- Spreads the pressure of six bolts over two thin spring-steel discs that drive an alternator.
- The discs, 3 thick together, lie against a hub flange of 144 diameter, whose edge has a chamfer of 1. Six M12 flange bolts on a 112 circle clamp them, each at about 40 kN. Bolt flanges are 26 across and heads 12 high.
- The ring lies between heads and discs. The engine's flywheel has a recess there, 300 wide and 16 deep from the discs' face; ring and heads turn with it and must not touch its floor.
- Torque 311 N m at 1,800 rpm, with pulses from a four-cylinder engine.
- Dry, warm, dusty.
- 300 a year.

Without a ring, each bolt would press on a small patch of thin disc, and the discs would flex and crack at the edge of that patch. A ring supports them all round.

Depth is tight. Heads take 12 of the 16, so the ring gets 3 and leaves 1 to the flywheel's floor. At 4 there would be nothing left.

The outside is 144, the same as the hub's flange. The flange's chamfer ends its grip at 142, so the two faces let go of the discs within 1 of each other. The bore is 80. That puts the 112 bolt circle in the middle of a band 32 wide, and the 26 bolt flanges lie fully on it. Holes are 13.5.

Friction carries the drive: 311 N m at a radius of 56 is 926 N a bolt, while 40 kN at 0.15 holds 6 kN. The ring itself is lightly loaded, so S235 will do. It is laser cut, tumbled so that no burr marks the discs, and blackened, as paint would creep under the bolts.

The model, in CadQuery:

```python
"""Clamp ring."""

import cadquery as cq

CLEAR = {3: 3.4, 4: 4.5, 5: 5.5, 6: 6.6, 8: 9, 10: 11, 12: 13.5}  # ISO 273, medium
HUB_CIRCLE = 112
HUB_BOLTS = 6
HUB_FLANGE_D = 144
CLAMP_RING_T = 3
HUB_SEAT = 60


result = (
    cq.Workplane("YZ")
    .workplane(offset=-CLAMP_RING_T)
    .circle(HUB_FLANGE_D / 2)
    .circle((HUB_SEAT + 20) / 2)
    .extrude(CLAMP_RING_T)
    # Two holes lie on the Z axis, the other four astride it.
    .cut(
        cq.Workplane("YZ")
        .workplane(offset=-CLAMP_RING_T)
        .polarArray(HUB_CIRCLE / 2, 180 / HUB_BOLTS, 360, HUB_BOLTS)
        .circle(CLEAR[12] / 2)
        .extrude(CLAMP_RING_T)
    )
)
```
